A robot's hollow column stands on a table and holds a motor, a circuit board and loose loops of cable. Its open underside has to be closed before the robot is bolted down.

Requirements, measured from the table face and the column's axis:
- The column's opening is 191 mm in diameter. Round it lies a recess 224 mm in diameter and 4.5 mm deep.
- Four tapped M4 holes in the recess, at radius 104 mm, at 45° and every 90°.
- Nothing, screw heads included, may stand below the table face.
- It carries only cables that rest on it, and must keep out dust and fingers.
- Dry workshop; removed only for repair.
- 1,200 a year.

Depth is the tight dimension: 4.5 mm for the sheet and its screw heads together. M4 button heads are 2.2 mm high, so a 3 mm plate would stand proud. I use 1.52 mm steel sheet, which leaves 0.8 mm over the table and is stiff enough for a few cables.

The shape is a plain disc, 222 mm in diameter, so that it drops into the recess with 1 mm all round. Four 4.5 mm holes match the threads. A laser cuts outline and holes in one go, without a tool and without a bend. The sheet is then zinc plated, since the cut edges would rust under a machine that nobody lifts for years.

CAD program (CadQuery, mm):

```python
"""Bottom cover. z = 0 is the sheet's underside, 2.98 mm above the table face; the column's axis is x = y = 0."""

import math
import cadquery as cq

CLEAR = {3: 3.4, 4: 4.5, 5: 5.5, 6: 6.6, 8: 9}
THIN = 1.52


def polar(radius, angle):
    return radius * math.cos(math.radians(angle)), radius * math.sin(math.radians(angle))


def circle_of(radius, count, start=0):
    return [polar(radius, start + 360 * k / count) for k in range(count)]


BOTTOM_COVER_D = 222
BOTTOM_SCREWS = circle_of(104, 4, 45)

result = (
    cq.Workplane("XY")
    .circle(BOTTOM_COVER_D / 2)
    .pushPoints(BOTTOM_SCREWS)
    .circle(CLEAR[4] / 2)
    .extrude(THIN)
)
```
